In a flameproof control box that is tested at 1 MPa, eight pillars tie the lid to the floor, and the busiest one holds 160 × 135 mm of lid. The floor is 8 mm thick with a 16.3 mm hole for each pillar, the lid's underside lies 201 mm above the floor's upper face, and an M8 screw of grade 12.9 comes through the lid with 9.5 mm of thread to spare. A mounting panel leaves a 36 mm hole round each pillar. Lid and pillar must meet level with the box's flange, which is machined after welding; 240 a year.

The pull is 160 × 135 mm × 1 MPa = 21.6 kN. That puts 590 MPa on the M8 screw, which grade 12.9 carries, and 107 MPa on a 16 mm foot.

So the pillar is turned from S355 bar, which welds to the floor: 28 mm in diameter, 201 mm long, with a 16 mm foot 6 mm deep that stands in the floor's hole. The hole places it, and the foot can be welded from both sides. Its 28 mm body leaves 4 mm all round in the panel.

Welding pulls the pillars out of true, so they are turned over length. Their tops are milled and ground together with the flange, and only then tapped, M8 and 14 mm deep.

CAD program (OpenSCAD, mm):

```openscad
// Control stay. It ties the lid to the floor. Its top is milled and ground with the flange, and then tapped.

$fn = 96;
eps = 0.01;

M8_PITCH = 1.25;
LEAD = 0.8;  // lead-in chamfer
EX_WALL = 8;
EX_FLANGE = 19;
CONTROL_ROOM = [484, 624, 190];
STAY_D = 28;
STAY_FOOT = [16, 6];

stock = 0;

foot = STAY_FOOT[0];
depth = STAY_FOOT[1];
length = CONTROL_ROOM[2] + EX_FLANGE - EX_WALL + stock;

// A hole that goes in at the origin, against Z.
module bore(d, depth) {
    translate([0, 0, -depth])
        cylinder(d = d, h = depth + eps);
}

// Blind thread, with the tap drill's run-out under it.
module tapped(size, pitch, depth) {
    bore(size, depth);
    bore(size - pitch, depth + 2 * pitch);
}

difference() {
    rotate_extrude()
        polygon([
            [0, -depth],
            [foot / 2 - LEAD, -depth],
            [foot / 2, -depth + LEAD],
            [foot / 2, 0],
            [STAY_D / 2, 0],
            [STAY_D / 2, length],
            [0, length]
        ]);
    if (stock == 0)
        translate([0, 0, length])
            tapped(8, M8_PITCH, 14);
}
```
